- Joins a positioner's reducer and motor to its column. Datum: drive axis and the reducer's shoulder (z 0), output toward +z.
- Reducer: rim 222 across, spigot 180 × 20 with an O-ring, sixteen M10 screws on 200, entering 18.
- Motor: face at z −45, spigot 110 with an O-ring, four M8 on 145, entering 13. The input gear, 40 across, passes between.
- Column: seat 266 across round a 196 opening, at z −45. Eight M10 threads on 240, straddling the top. A levelling ring, 3 thick with a 196 bore, lies on it.
- Torque 0.92 kN m rated, 1.85 peak; up to 5.6 kN of weight and 2.7 kN m of tilt.
- The room between reducer and motor holds grease, filled and drained in place.
- A zero gauge needs a 3 mm hole in the rim, level with the axis, at z −10, on the right as seen from the output (+x).
- 200 a year.

Both spigots must share one axis, so the mount is a turned ring: S235 hollow bar, with the 180 mm and 110 mm seats in line.

It is 262 mm across. The column screws on 240 mm set that: their 16 mm heads clear the reducer's 222 mm rim by 1 mm, and 5.5 mm of metal remains outside their holes. At peak torque each of the eight must hold 1,850 / 0.12 / 8 = 1.9 kN against slipping, and 0.7 kN of the weight, which together take 22 kN of preload at a friction of 0.12. The tilt takes up to 2,700 / (4 × 0.12) × cos 22.5° = 5.2 kN of clamp off the topmost screws, so all eight are set to at least 27 kN.

The body is 42 mm thick. A 195 mm step, 3 mm high, reaches through the levelling ring, so the motor's face lies exactly 45 mm behind the shoulder.

The reducer's seat has a long lead-in for its O-ring; the motor's O-ring lies in a step 113.2 mm wide. The reducer's seat is 20.5 mm deep: at 20 mm it would be just as deep as the spigot is long, and the spigot could meet the floor before the shoulder seats. Two radial grease ports, top and bottom, run between the screws into the gear room. Seats stay free of paint.

The part in CadQuery (millimetres):

```python
"""Reducer mount."""

import math
import cadquery as cq

PITCH = {8: 1.25, 10: 1.5}
CORE_HOLE = {8: 6.8, 10: 8.5}
CLEARANCE = {10: 11}
O_LEAD_IN = (1.1, 1.9)
EDGE = 0.5


def ring(circle, count, z=0):
    """Places on a circle of that diameter."""
    return cq.Workplane("XY", origin=(0, 0, z)).polarArray(circle / 2, 180 / count, 360, count)


def tapped(m, length, grip, places, way):
    """Blind threads for a set of screws, each with its core hole; grip: from under the head to the thread."""
    depth = math.ceil(length - grip + 1.5 * PITCH[m])
    threads = places.circle(m / 2).extrude(way * depth)
    cores = places.circle(CORE_HOLE[m] / 2).extrude(way * (depth + 3 * PITCH[m]), combine=False)
    return threads.union(cores)


MOTOR_BACK = 45  # to the motor's face
MOTOR_SEAL = (3.2, 2.7)
FITTING_THICK, MOTOR_WAY_D = 3, 196
MOUNT_D = 262
PORT_Z = -27
ZERO_HOLE = (3, 3)

way_r = (MOTOR_WAY_D - 1) / 2
mount_r = MOUNT_D / 2
seal_r = (110 + MOTOR_SEAL[0]) / 2
step_z = FITTING_THICK - 45
seal_z = MOTOR_SEAL[1] - 45

outside = [
    (way_r - EDGE, -45),
    (way_r, -45 + EDGE),
    (way_r, step_z),
    (mount_r - EDGE, step_z),
    (mount_r, step_z + EDGE),
    (mount_r, -EDGE),
    (mount_r - EDGE, 0),
]
# the reducer's seat is 0.5 deeper than its spigot is long
inside = [
    (90 + O_LEAD_IN[0], 0),
    (90, -O_LEAD_IN[1]),
    (90, -20.5),
    (65 + EDGE, -20.5),
    (65, -20.5 - EDGE),
    (65, -28),
    (55 + EDGE, -28),
    (55, -28 - EDGE),
    (55, seal_z + EDGE),
    (55 + EDGE, seal_z),
    (seal_r, seal_z),
    (seal_r, -45 + EDGE),
    (seal_r + EDGE, -45),
]
mount = cq.Workplane("XZ").polyline(outside + inside).close().revolve(360, (0, 0, 0), (0, 1, 0))

# they straddle the top, clear of the welded upper edge of the column's face
mount = mount.cut(ring(240, 8).circle(CLEARANCE[10] / 2).extrude(-45))

# the reducer's case above, the motor below
mount = mount.cut(tapped(10, 60, 42, ring(200, 16), -1))
mount = mount.cut(tapped(8, 25, 12, ring(145, 4, -MOTOR_BACK), 1))

# Grease ports, M10 at their mouths.
port_bore = cq.Workplane("XZ", origin=(0, 0, PORT_Z)).circle(CORE_HOLE[10] / 2).extrude(130 - 14, both=True)
mount = mount.cut(port_bore)
for y, way in ((-116, 1), (116, -1)):
    mouth = cq.Workplane("XZ", origin=(0, y, PORT_Z)).circle(10 / 2).extrude(way * 18)
    mount = mount.cut(mouth)

# A blind hole which ends in the drill's point
d, deep = ZERO_HOLE
zero_hole = (
    cq.Workplane("XY", origin=(mount_r, 0, -10))
    .polyline([(2, 0), (2, d / 2), (-deep, d / 2), (-deep - 0.3 * d, 0)])
    .close()
    .revolve(360, (0, 0, 0), (1, 0, 0))
)
mount = mount.cut(zero_hole)

result = mount
```
